Design the end cap for the three middle slats of a folding table top. Six go in each table, 300,000 a year.

Take the centre of the slat's sawn end as datum, x across the slat. The slat is a 55 x 10 mm tube with a 53.6 x 8.6 mm bore and a 4.2 mm hole in each side wall, 8.5 mm in from the end at mid-height. A link joins the cap to each neighbouring slat: 1.8 mm thick, 9.5 mm wide, turning on pins at x = ±21, centred 3.35 mm outside the datum and swinging 106 degrees up and down. The pins are 3.6 mm and belong to a cover that lies 4.5 mm outside the datum; their 5.4 mm heads are formed at the datum, inside the slat.

A 6 mm rod with a 3 mm tip is pushed across the slat, 15 mm in, through a 6.2 mm hole in each side wall. The cap must lead it to the second hole. The slat has no other holes, and the cap is pushed in already linked to its neighbours. The table gets wet.

The slat has no holes for fasteners, so the cap snaps in and is moulded in PA6. Two hooks, 2.8 x 1.6 mm and 10 mm long, catch the holes in the side walls with 0.7 mm barbs. A window through the floor's edge above each barb lets the mould open straight, without slides.

Outside the slat, a 2.2 mm floor carries the pins' heads, and a 2.3 mm deep pocket at each side takes a link. The pockets are open above and below for the swing.

Inside, a 17 mm tongue with ramped ribs above and below centres the cap. Two crossing slots turn it into four prongs. Their gap is 6.1 mm at the root and a little more at the rod, which stays within about 0.2 mm of mid-height. The rod's tip finds a 6.2 mm hole from 1.6 mm off, so that is ample. The same gap leaves room for the 5.4 mm pin heads.

CAD program (CadQuery, mm):

```python
"""Inner plug."""

import math

import cadquery as cq

SLAT_W, SLAT_H, SLAT_R = 55, 10, 1.5
WALL = 0.7
BORE_W, BORE_H = SLAT_W - 2 * WALL, SLAT_H - 2 * WALL
FLOOR_T = 2.2
POCKET_T = 2.3
POCKET_L = 13
PIN_INSET = 6.5
DRAFT, ROOT_R, EDGE_BREAK = 0.5, 0.5, 0.3
RIM_T, TONGUE_L, TONGUE_PLAY, GUIDE_GAP, FORK_W, FORK_ROOT = 1.2, 17, 0.15, 6.1, 30, 8.5
RIB_W, RIB_LEAD, RIB_RAMP, RIB_CRUSH = 1.2, 1.5, 12, 0.05
HOOK_W = 2.8
HOOK_T = 1.6
HOOK_L = 10
BARB_H = 0.7
BARB_L = 2.8
BARB_RAMP = 2.2
PIN_HOLE = 3.8
PLUG_T = FLOOR_T + POCKET_T
PIN_PITCH = SLAT_W - 2 * PIN_INSET
TONGUE_W, TONGUE_H = BORE_W + 2 * RIB_CRUSH, BORE_H - 2 * TONGUE_PLAY
HOOK_X = BORE_W / 2 - TONGUE_PLAY
SLOPE = math.tan(math.radians(DRAFT))


def rounded_rect(width, height, radius):
    return cq.Sketch().rect(width, height).vertices().fillet(radius)


def barb_windows(pockets):
    """The room above each barb, open through the edge of the plug's floor so that the barb needs no slide."""
    depth = HOOK_L - BARB_L + PLUG_T
    flare = 2 * depth * SLOPE
    return (
        cq.Workplane("XY", origin=(0, 0, PLUG_T))
        .pushPoints([(side * (HOOK_X + BARB_H), 0) for side in pockets])
        .rect(2 * BARB_H + flare, HOOK_W + flare)
        .extrude(-depth, taper=DRAFT)
    )


pockets = [-1, 1]
pins = [(-PIN_PITCH / 2, 0), (PIN_PITCH / 2, 0)]

# tongue: its thin edges wedge between the slat's sides, and ramped ribs press on top and bottom
plug = (
    cq.Workplane("XY")
    .placeSketch(rounded_rect(TONGUE_W, TONGUE_H, SLAT_R - WALL))
    .extrude(-TONGUE_L, taper=DRAFT)
    .faces("<Z")
    .edges()
    .chamfer(EDGE_BREAK)
)
ribs = (
    cq.Workplane("XY", origin=(0, 0, RIB_LEAD + EDGE_BREAK - TONGUE_L))
    .pushPoints(pins)
    .slot2D(BORE_H + 2 * RIB_CRUSH, RIB_W, 90)
)
plug = plug.union(ribs.extrude(TONGUE_L - RIB_LEAD - EDGE_BREAK))
rib_leads = (
    cq.Workplane("XY", origin=(0, 0, RIB_LEAD + EDGE_BREAK - TONGUE_L))
    .pushPoints(pins)
    .slot2D(BORE_H + 2 * RIB_CRUSH, RIB_W, 90)
    .extrude(-RIB_LEAD, taper=RIB_RAMP)
)
plug = plug.union(rib_leads)

# two crossing slots leave four prongs, which guide the rod from hole to hole
flare = 2 * TONGUE_L * SLOPE
for width, height, root in (SLAT_W, GUIDE_GAP, 0), (FORK_W, SLAT_H, FORK_ROOT):
    slot = (
        cq.Workplane("XY", origin=(0, 0, -root - TONGUE_L))
        .rect(width + flare, height + flare)
        .extrude(TONGUE_L, taper=DRAFT)
        .faces(">Z")
        .edges()
        .fillet(ROOT_R)
    )
    plug = plug.cut(slot)

# the cap's body
plug = plug.union(
    cq.Workplane("XY")
    .placeSketch(rounded_rect(SLAT_W, SLAT_H, SLAT_R))
    .extrude(PLUG_T, taper=DRAFT)
)

# link pockets, and a core between them
core = (
    cq.Workplane("XY", origin=(-sum(pockets) * POCKET_L / 2, 0, FLOOR_T))
    .placeSketch(
        rounded_rect(SLAT_W - len(pockets) * POCKET_L - 2 * RIM_T, SLAT_H - 2 * RIM_T, SLAT_R)
    )
    .extrude(POCKET_T)
)
cores = (
    cq.Workplane("XY", origin=(0, 0, FLOOR_T))
    .pushPoints([(side * SLAT_W / 2, 0) for side in pockets])
    .rect(2 * POCKET_L, 2 * SLAT_H)
    .extrude(POCKET_T)
    .union(core)
    .faces("<Z")
    .edges()
    .fillet(ROOT_R)
)
plug = plug.cut(cores)

# under each pocket a springy hook that snaps into the slat's side
ramp_start = HOOK_X - HOOK_L * SLOPE
ramp_end = ramp_start + 2 * (BARB_H + BARB_RAMP * SLOPE)
for side in pockets:
    ramp = (
        cq.Workplane("XZ")
        .polyline(
            [
                (side * ramp_start, -HOOK_L),
                (side * ramp_end, 2 * BARB_RAMP - HOOK_L),
                (side * ramp_end, -HOOK_L),
            ]
        )
        .close()
        .extrude(HOOK_W, both=True)
    )
    hook = (
        cq.Workplane("XY", origin=(side * (HOOK_X + (BARB_H - HOOK_T) / 2), 0, 0))
        .rect(HOOK_T + BARB_H, HOOK_W)
        .extrude(-HOOK_L, taper=DRAFT)
        .cut(ramp)
    )
    plug = (
        plug.union(hook)
        .edges(cq.selectors.NearestToPointSelector((side * (HOOK_X - HOOK_T), 0, 0)))
        .fillet(ROOT_R)
    )
plug = plug.cut(barb_windows(pockets))

# holes for the cover's pins
plug = plug.faces(">Z").workplane(origin=(0, 0, 0)).pushPoints(pins).hole(PIN_HOLE)

result = plug
```
